A benchtop centrifuge needs a stationary guard round its rotor, to catch fragments and spilled samples. Datum: the spin axis and the base plate's top face.

- The rotor and its tube sleeves sweep a radius of 104.5 mm, down to height 51.5. Keep at least 4 mm clear.
- A motor in a rubber sleeve, 63 mm across, rises through the middle and may sway 3 mm. Its brim, 90 mm across, has its underside at height 100. Cooling air must pass up round the motor, but 90 ml of spilled liquid must not run down.
- Four M4 screws come up through the base at x ±85, y ±35.
- Six housing fins at radius 117.3 centre the rim. The ceiling is at height 161.
- A rubber bead, 229.6 mm across when free, seals inside the rim at height 155.
- Burst energy: about 220 J at 4,000 rpm. Flame-retardant; wiped with ethanol.
- 3,000 a year.

The guard has to be tough and liquid-tight and still let air through its middle. Flame-retardant glass-filled nylon, injection moulded, gives all of that in one piece with a straight pull.

The wall is 3 mm with 1° of draft. The rim is 234 mm across, 0.3 mm inside the fins. At the sleeve tips the inner radius is 112 mm, which leaves over 7 mm. The near-cylindrical rim squeezes the bead by 0.9 mm and allows some error in height.

A collar rises round the motor to height 96, under the brim. Its 35 mm radius leaves 3.5 mm for air and sway. It stands 55 mm above the floor, where 90 ml lies about 3 mm deep.

Four cross-ribbed legs take heat-set M4 inserts. They are cored from below only as far as the floor, which stays closed. Large radii at the floor ease flow and wiping.

Whether the nylon holds 220 J must be shown by a burst test.

The model, in FreeCAD:

```python
"""Bowl. The spin axis is z; the base plate's top face lies at z = 22, so the brief's heights are z - 22."""

from math import radians, sin, tan

import FreeCAD as App
import Part
from FreeCAD import Vector

WALL = 3
BOTTOM = 22
BOWL_R, BOWL_Z, BOWL_TOP, COLLAR_R, COLLAR_TOP = 117, 60, 182.3, 35, 118
LEGS = [Vector(x, y, 0) for x in (-85, 85) for y in (-35, 35)]


def turned(*profile, rounds=()):
    """A solid of revolution from (radius, z) corners; rounds lists (corner number, radius).

    The last corner stays sharp.
    """
    corners = [Vector(r, 0, z) for r, z in profile]
    radii = dict(rounds)
    edges = []
    last = corners[-1]
    for k, corner in enumerate(corners):
        if k not in radii:
            edges.append(Part.LineSegment(last, corner).toShape())
            last = corner
            continue
        radius = radii[k]
        back = (corners[k - 1] - corner).normalize()
        ahead = (corners[k + 1] - corner).normalize()
        half = back.getAngle(ahead) / 2
        start = corner + back * (radius / tan(half))
        middle = corner + (back + ahead).normalize() * (radius / sin(half) - radius)
        end = corner + ahead * (radius / tan(half))
        edges.append(Part.LineSegment(last, start).toShape())
        edges.append(Part.Arc(start, middle, end).toShape())
        last = end
    return Part.Face(Part.Wire(edges)).revolve(Vector(0, 0, 0), Vector(0, 0, 1), 360)


def pad(x0, x1, y0, y1, z0, z1, taper):
    """A block that hangs from z0 down to z1 and narrows by its taper."""
    inset = (z0 - z1) * tan(radians(taper))
    # a wedge narrows along y, so it is drawn lying down and then stood up
    wedge = Part.makeWedge(
        x0 + inset, z1, -y1 + inset, -y1, x0,
        x1 - inset, z0, -y0 - inset, -y0, x1,
    )
    return wedge.rotated(Vector(0, 0, 0), Vector(1, 0, 0), 90)


def boss(d, z0, z1, taper=0.5):
    """A round post or core pin, d across at z0."""
    height = abs(z1 - z0)
    return Part.makeCone(d / 2, d / 2 - height * tan(radians(taper)), height,
                         Vector(0, 0, z0), Vector(0, 0, z1 - z0))


def bowl_line(inset):
    """The bowl's section from rim to collar, so far inside its outer skin."""
    foot = BOWL_R - inset - (BOWL_TOP - BOWL_Z) * tan(radians(1))
    return [(BOWL_R - inset, BOWL_TOP), (foot, BOWL_Z + inset), (COLLAR_R + 10 + inset, BOWL_Z + inset), (COLLAR_R + inset, COLLAR_TOP)]


bowl = turned(*bowl_line(0), *bowl_line(WALL)[::-1], rounds=[(1, 14), (2, 7), (5, 7 - WALL), (6, 14 - WALL)])

rib = pad(-7.5, 7.5, -1, 1, BOWL_Z + 1, BOTTOM + 10, 0.5)
leg = boss(10.6, BOWL_Z + 1, BOTTOM).multiFuse(
    [rib.rotated(Vector(0, 0, 0), Vector(0, 0, 1), turn) for turn in (0, 90)]
).removeSplitter()
core = Part.makeCylinder(2.5, 9, Vector(0, 0, BOTTOM)).fuse(boss(5, BOTTOM + 9, BOWL_Z))

bowl = bowl.multiFuse([leg.translated(p) for p in LEGS]).removeSplitter()
for p in LEGS:
    bowl = bowl.cut(core.translated(p))

result = bowl
Part.show(result)
```
